The front of a wall printer's head holds two inkjet heads in exact register and meets the wall first if something goes wrong. The datum is the lower edge of the slide plate's mounting face: u away from that face, v up, in mm.

- The 6 mm slide plate (u 0 to 6) and a sheet cover (inside to u 106.5, v 0 to 136) both end at the plane where this part begins. Their screw holes lie 6 mm behind it: in the slide plate for M4 at v 30 and 100, in the cover's top and bottom for M3 at u 30 and 82.
- Print heads: centres at (64, 95) and (46, 41). Body 41.6 × 29.6; flange 62 wide and no higher than the body, fixed by M3 at u ±27. Datum hole and slot for 3 mm pins at (−27, −9) and (27, 9) from the centre. The second head is turned half round.
- Heads go in from behind. Their faces must stay behind the front. To prime a head, a suction cup is held on the front round its window.
- A lamp sits above v 143.5.
- The drive can press the front on the wall with 200 N.
- UV ink and cleaning fluid. 300 a year.

Register between the heads matters most, so both sit in one milled 6061 piece, on pin holes made in the same set-up as the windows. Folded sheet would not hold that position.

The front is 112 × 144 × 25 mm and overlaps the cover's edges. Behind it a spigot 100 × 136 mm reaches 12 mm into the housing, with threads for screws through slide plate and cover.

A pocket of 84 × 120 mm from behind leaves 8 mm walls and an 8 mm front. The 62 mm flanges, one above the other and staggered by 18 mm, just fit its width. Corner radii of 9 mm allow a stout cutter at 29 mm depth.

The windows are 42 × 30 mm, 0.2 mm clear of each head all round. The head bodies reach 6.5 mm into the 8 mm front, so the nozzles stay 1.5 mm back when the plate touches a wall. Pin holes are 2.98 mm, for a press fit.

Each head is sealed in with polysulphide paste. The flange is 29.6 mm high and the window 30 mm, so the screws alone leave a 0.2 mm gap into the housing along both long sides: ink and cleaning fluid run in, and the suction cup draws air instead of ink. Once a head is screwed down, a 3 mm bead is laid from behind along both long edges of its flange, over their full 62 mm. At the window's two ends the flange itself overlaps the front by 10 mm. Polysulphide resists solvents well and stays soft enough to cut; the grade must be one that the ink's maker passes for both fluids. The beads must cure before ink is let in, and a changed head needs new ones.

The rim steps back 2 mm over a width of 6 mm. Powder coating protects the outside from ink.

The part in FreeCAD (millimetres):

```python
"""Nozzle plate. The pale face: z points at the wall, from the shoulder that the slide plate and the cover end at."""

import FreeCAD as App
import Part
from FreeCAD import Vector

X, Y, Z = Vector(1, 0, 0), Vector(0, 1, 0), Vector(0, 0, 1)
SIDES = (-1, 1)


def grid(u, v, across, along):
    """The four corners of a hole pattern about (u, v)."""
    return [(u + a * across / 2, v + b * along / 2) for a in SIDES for b in SIDES]


PRESS = -0.02
SLIDE_T = 6
HEAD_D = 106.5
HEAD_H = 136
FACE_W, FACE_H, FACE_T, FACE_Y, FACE_SPIGOT, FACE_WALL, FACE_GUARD = 112, 144, 25, 54, 12, 8, (6, 2)
POCKET_R = 9
WINDOW_R = 3.5
FACE_DIMPLES, DIMPLE_D, DIMPLE_DEPTH = grid(FACE_Y, HEAD_H / 2, 88, 120), 6, 1
SPIGOT_SIDE_SCREWS = (30, 100)
SPIGOT_TOP_SCREWS = (30, 82)
NOZZLES = [(64, 95), (46, 41)]
NOZZLE_WINDOW = (42, 30)
HEAD_SCREW = 27
HEAD_PIN_D = 3
HEAD_PIN_SPOTS = [(s * HEAD_SCREW, s * 9) for s in SIDES]


def on_z(z, spots):
    return [(x, y, z) for x, y in spots]


def about(centre, spots):
    return [(centre[0] + u, centre[1] + v) for u, v in spots]


def drill(shape, points, way, d, depth):
    return shape.cut([Part.makeCylinder(d / 2, depth, Vector(*point), way) for point in points])


def windows(z, centres, width, height, r, depth):
    """Rounded rectangles, from z up by depth."""
    blocks = []
    for u, v in centres:
        box = Part.makeBox(width, height, depth, Vector(u - width / 2, v - height / 2, z))
        blocks.append(box.makeFillet(r, [e for e in box.Edges if e.BoundBox.ZLength > depth / 2]))
    return blocks


HEAD_SCREWS = [(y + s * HEAD_SCREW, z) for y, z in NOZZLES for s in SIDES]
HEAD_PINS = [spot for nozzle in NOZZLES for spot in about(nozzle, HEAD_PIN_SPOTS)]

(inset, rise), floor = FACE_GUARD, FACE_T - FACE_WALL
spigot_w = HEAD_D - SLIDE_T - 0.5  # room for the cover's bends
face, spigot = [(FACE_Y, HEAD_H / 2)], [(SLIDE_T + spigot_w / 2, HEAD_H / 2)]

# FACE_GUARD: the face's edge steps in by inset over the last rise
inset_w, inset_h = FACE_W - 2 * inset, FACE_H - 2 * inset
plate = windows(0, face, FACE_W, FACE_H, 4, FACE_T - rise)[0]
plate = plate.fuse(windows(0, face, inset_w, inset_h, 4, FACE_T))
plate = plate.fuse(windows(-FACE_SPIGOT, spigot, spigot_w, HEAD_H, 3, FACE_SPIGOT)).removeSplitter()
plate = plate.cut(windows(-FACE_SPIGOT, spigot, spigot_w - 2 * FACE_WALL, HEAD_H - 2 * FACE_WALL, POCKET_R, floor + FACE_SPIGOT))
plate = plate.cut(windows(floor, NOZZLES, *NOZZLE_WINDOW, WINDOW_R, FACE_WALL))  # a bead of sealant along each flange's long edges closes the gap from behind
plate = drill(plate, on_z(floor, HEAD_SCREWS), Z, 3, FACE_WALL)
plate = drill(plate, on_z(floor, HEAD_PINS), Z, HEAD_PIN_D + PRESS, FACE_WALL)
plate = drill(plate, on_z(FACE_T, FACE_DIMPLES), -Z, DIMPLE_D, DIMPLE_DEPTH)
z = -FACE_SPIGOT / 2
plate = drill(plate, [(SLIDE_T, v, z) for v in SPIGOT_SIDE_SCREWS], X, 4, FACE_WALL)
plate = drill(plate, [(u, 0, z) for u in SPIGOT_TOP_SCREWS], Y, 3, FACE_WALL)
plate = drill(plate, [(u, HEAD_H, z) for u in SPIGOT_TOP_SCREWS], -Y, 3, FACE_WALL)

result = plate.removeSplitter()
Part.show(result)
```
